In a sealed drive unit, a small gearmotor has to be fixed to the plastic cap that closes its barrel. The plate between them holds the motor square and on centre.

All positions are from the motor's axis.

- Gearmotor: 36 mm across, 450 g, with a centring boss 12 mm across and 2.5 mm high. Four M3 threads lie on a 28 mm circle, at 45° and every 90° from there.
- Cap: three bosses for ST2.9 screws on a 44 mm circle, at 90°, 210° and 330°.
- Barrel bore: 54 mm.
- An O-ring of 2.5 mm cord lies round the cap's 49.9 mm rim and seals in the bore. On the motor's side the cap gives it no wall, and outside water at 0.5 bar pushes it that way.
- Torque: 2.1 N m at peak, reversing.
- Dry air inside. 60,000 a year.

Everything here lies in one plane, so the part is a flat disc, stamped complete with its holes. That keeps the centre hole and both bolt circles true to each other. The air inside is dry, and galvanised sheet is enough.

The 12.2 mm centre hole locates on the gearmotor's boss. Seven 3.4 mm holes serve both sets of screws. At 2.1 N m, the three outer screws share 2.1 / 0.022 = 95 N, about 32 N each, which 1.5 mm steel takes easily. It is also thinner than the 2.5 mm boss, which therefore reaches right through.

The outside diameter comes from the O-ring. At 53.2 mm, the disc reaches past the cap's rim and forms the missing wall of the groove. It leaves 0.4 mm to the bore: enough to slide in, and too little for the cord to be pushed through at 0.5 bar.

The part in CadQuery (millimetres):

```python
"""Gearmotor plate."""

import math
import cadquery as cq

SMALL_CLEAR = 3.4
PLATE_R = 22
GEARBOX_PLATE_D = 53.2
GEARBOX_HOLE = 12.2
PLATE_T = 1.5
GEARBOX_PCD = 28


def polar(r, angle, about=(0, 0)):
    return about[0] + r * math.cos(math.radians(angle)), about[1] + r * math.sin(math.radians(angle))


CAP_SCREWS = [polar(PLATE_R, a) for a in (90, 210, 330)]
GEARBOX_SCREWS = [polar(GEARBOX_PCD / 2, a) for a in (45, 135, 225, 315)]

result = (
    cq.Workplane("XY")
    .circle(GEARBOX_PLATE_D / 2)
    .circle(GEARBOX_HOLE / 2)
    .pushPoints(CAP_SCREWS + GEARBOX_SCREWS)
    .circle(SMALL_CLEAR / 2)
    .extrude(PLATE_T)
)
```
